Two of these stand at the nose of a quadcopter's body, left and right. They hold up the top plate and carry the flight camera between them. Measure x forward from the frame's centre and height from the floor plate.

- Floor and top plate are 28 mm apart.
- M3 screws reach 5 mm in from below at x 66.5 and 92, and 6 mm in from above at x 66.5 and 82. All lie 13.7 mm from the centreline.
- The top plate ends at x 86, the floor plate at about x 99.
- The camera is 20 mm wide and tilts about x 81.5, height 14.6. It hangs in a soft insert, which needs an opening round that axis and 1.2 mm between camera and cheek.
- Allow 35 N down on each.
- Outdoor use, 600 a year.

Threads in the edge of a thin wall call for metal. I mill the cheek from 7075-T6, 5 mm thick, which leaves 1 mm each side of an M3 thread. Centred on the screws, its inner face is 11.2 mm from the centreline: half the camera plus 1.2 mm.

The front edge stands at x 95.5 at the foot and slopes back to 86 under the top plate. A four-sided window surrounds the camera's axis and leaves 2.4 mm of wall at its narrowest, at the front.

Below the window there is 7.5 mm of metal, so the foot holes are threaded 5.8 mm deep. The front one's drill point stops about 0.5 mm short of the window, so drilling depth needs care. Above there is 6.7 mm, and the hole at x 82 runs through into the window; its screw stops short at 6 mm.

Both faces are alike, so one piece serves either side. It is anodised black.

The model, in OpenSCAD:

```openscad
// Nose cheek. Lies flat: X forward, Y up the body. Both faces are alike, so it serves either side.

$fn = 96;
eps = 0.01;

COLUMN_H = 28;
M3 = 3;
M3_CORE = 2.5;
DRILL_ANGLE = 118;
DRILL_POINT = M3_CORE / 2 / tan(DRILL_ANGLE / 2);
CHEEK_T = 5;
CHEEK_CHAMFER = 0.5;
CHEEK_OUTLINE = [[62, 0, 1], [95.5, 0, 1], [95.5, 14, 8], [86, COLUMN_H, 2], [62, COLUMN_H, 1]];
CHEEK_WINDOW = [[72.5, 7.5, 3], [95.5, 7.5, 2.5], [85.5, 21.3, 3], [67.2, 21.3, 2.5]];
CHEEK_TOP_X = [66.5, 82];
CHEEK_FOOT_X = [66.5, 92];
CHEEK_TOP_TAPS = [[7, 7.8], [8.2, 9.2]];  // thread and drill depth
CHEEK_FOOT_TAP = [5.8, 6.6];

function point(corner) = [corner[0], corner[1]];
function unit(v) = v / norm(v);

// Centre of the fillet at corner p of radius r, between its neighbours a and b.
function fillet_centre(a, p, b, r) =
    let (u = unit(a - p), v = unit(b - p))
    p + r * (u + v) / abs(cross(u, v));

// A convex slab through corners [x, y, radius], grown by grow1 at its bottom and grow2 at its top.
module slab(corners, h, grow1 = 0, grow2 = 0) {
    n = len(corners);
    hull()
        for (i = [0 : n - 1]) {
            r = corners[i][2];
            translate(fillet_centre(point(corners[(i + n - 1) % n]), point(corners[i]),
                                    point(corners[(i + 1) % n]), r))
                cylinder(h = h, r1 = r + grow1, r2 = r + grow2);
        }
}

module body() {
    hull() {
        translate([0, 0, -CHEEK_T / 2])
            slab(CHEEK_OUTLINE, CHEEK_T, -CHEEK_CHAMFER, -CHEEK_CHAMFER);
        translate([0, 0, -CHEEK_T / 2 + CHEEK_CHAMFER])
            slab(CHEEK_OUTLINE, CHEEK_T - 2 * CHEEK_CHAMFER);
    }
}

// The window, flared at both faces to chamfer its edges.
module window() {
    translate([0, 0, -CHEEK_T / 2])
        slab(CHEEK_WINDOW, CHEEK_T);
    for (side = [0, 1])
        mirror([0, 0, side])
            translate([0, 0, CHEEK_T / 2 - CHEEK_CHAMFER])
                slab(CHEEK_WINDOW, CHEEK_CHAMFER + eps, 0, CHEEK_CHAMFER + eps);
}

// A blind M3 hole, going up from its mouth at z = 0.
module tapped_hole(thread, depth) {
    rotate_extrude()
        polygon([[0, -eps], [M3 / 2, -eps], [M3 / 2, thread], [M3_CORE / 2, thread],
                 [M3_CORE / 2, depth], [0, depth + DRILL_POINT]]);
}

module cheek_taps() {
    for (i = [0 : len(CHEEK_TOP_X) - 1])
        translate([CHEEK_TOP_X[i], COLUMN_H, 0])
            rotate([90, 0, 0])
                tapped_hole(CHEEK_TOP_TAPS[i][0], CHEEK_TOP_TAPS[i][1]);
    for (x = CHEEK_FOOT_X)
        translate([x, 0, 0])
            rotate([-90, 0, 0])
                tapped_hole(CHEEK_FOOT_TAP[0], CHEEK_FOOT_TAP[1]);
}

difference() {
    body();
    window();
    cheek_taps();
}
```
